A glue pump's drive shaft, 8 mm thick, leaves the glue chamber upward into a housing with ball bearings. The part wanted sits where the two blocks meet. Heights count from their joint face.

- It holds a bought lip seal, 8 x 12 x 3 mm, whose open side looks down into the glue.
- It centres the blocks on each other. Both have 20 mm H7 bores, 3.5 mm deep below the joint and 7.1 mm above it.
- It seals the lower bore against glue fed at up to 6 bar.
- The lower bearing, 8 x 16 x 5 mm, rests on it at 7 mm. Only its standing outer ring may touch.
- Glue that creeps past the seal must never reach that bearing. The housing has a 3 mm weep hole at its back, 3 mm up.
- Methacrylates, epoxies and ketones. Make 400 a year.

Everything here is round and on one axis, so it is turned from 303 stainless, which the glues and ketones leave alone. Seal seat and outside are cut in one clamping and run true to each other.

The outside is 19.96 mm, a slip fit in both bores, and the height is 10.5 mm. A step at the lower end, 17.6 mm across and 2 mm high, leaves 1.2 mm for an O-ring of 1.5 mm cord, a squeeze of a fifth.

The seal sits in a 12 mm seat under a 1.3 mm shelf. Above the shelf is a 14 mm room. What passes the seal collects there and leaves by two 2.5 mm cross holes into a groove round the outside, level with the weep hole. Thanks to the groove the part can go in at any angle.

The rim above that room is the bearing's seat. Its 14 mm bore keeps it clear of the turning inner ring.

The model, in build123d:

```python
"""Seal carrier. Holds the shaft seal and the lower bearing, and centres the bearing housing on the pump block. What passes the seal drains through it to the weep hole, under the bearings."""

import math
from build123d import *

UP = (0, 0, 1)
RIGHT = (1, 0, 0)
BACK = (0, 1, 0)
SIDES = (-1, 1)
PLAY = 0.04  # running and slip fits; comes off the shaft
LEAD_IN = 0.4
CARRIER_D = 20
CARRIER_H = 7
CARRIER_PILOT = 3.5
O_RING_SEAT = (17.6, 2)
SEAL, DRAIN_D, DRAIN_Z, DRAIN_GROOVE_D, DRAIN_ROOM = (8, 12, 3), 3, 3, 17, (14, 1)


def on(point, way=UP, x=None):
    """The place at a point whose z looks along way."""
    return Location(Plane(point, x_dir=x or (BACK if abs(way[0]) > 0.9 else RIGHT), z_dir=way))


def half_section(*corners):
    """The face that is revolved about z, through (diameter, z) or (diameter, z, chamfer)."""
    spots, points = [Vector(c[0] / 2, 0, c[1]) for c in corners], []
    for k, (corner, spot) in enumerate(zip(corners, spots)):
        near = (spots[k - 1], spots[(k + 1) % len(spots)])
        points += [spot + (n - spot).normalized() * corner[2] for n in near] if len(corner) > 2 else [spot]
    return Face(Wire.make_polygon(points))


HOLES = []


def hole(kind, points, way, section, **sizes):
    HOLES.append(dict(kind=kind, points=list(points), way=way, **sizes))
    tool = Solid.revolve(half_section((0, 0), *section), 360, Axis.Z)
    add([on(p, way) * tool for p in points], mode=Mode.SUBTRACT)


def point_of(d, depth):
    """The end that a 140 degree drill leaves."""
    return [(d, -depth), (0, -depth - d / 2 * math.tan(math.radians(20)))]


def drill(points, way, d, depth, blind=False):
    hole("drill", points, way, [(d, 0), *(point_of(d, depth) if blind else [(d, -depth), (0, -depth)])], d=d, depth=depth, blind=blind)


d, low, (bore, gland, width), (step, wide), (room, floor) = CARRIER_D - PLAY, -CARRIER_PILOT, SEAL, O_RING_SEAT, DRAIN_ROOM
groove, back = (DRAIN_Z - DRAIN_D / 2, DRAIN_Z + DRAIN_D / 2), low + width + 0.2
with BuildPart() as part:
    revolve(half_section((gland, low, 0.3), (step, low, 0.3), (step, low + wide), (d, low + wide, 0.2), (d, groove[0]), (DRAIN_GROOVE_D, groove[0]), (DRAIN_GROOVE_D, groove[1]), (d, groove[1]), (d, CARRIER_H, LEAD_IN),
                         (room, CARRIER_H), (room, floor), (bore + 0.3, floor), (bore + 0.3, back), (gland, back)), Axis.Z)
    for s in SIDES:
        drill([(0, s * DRAIN_GROOVE_D / 2, DRAIN_Z)], (0, s, 0), DRAIN_D - 0.5, 2)

result = part.part
```
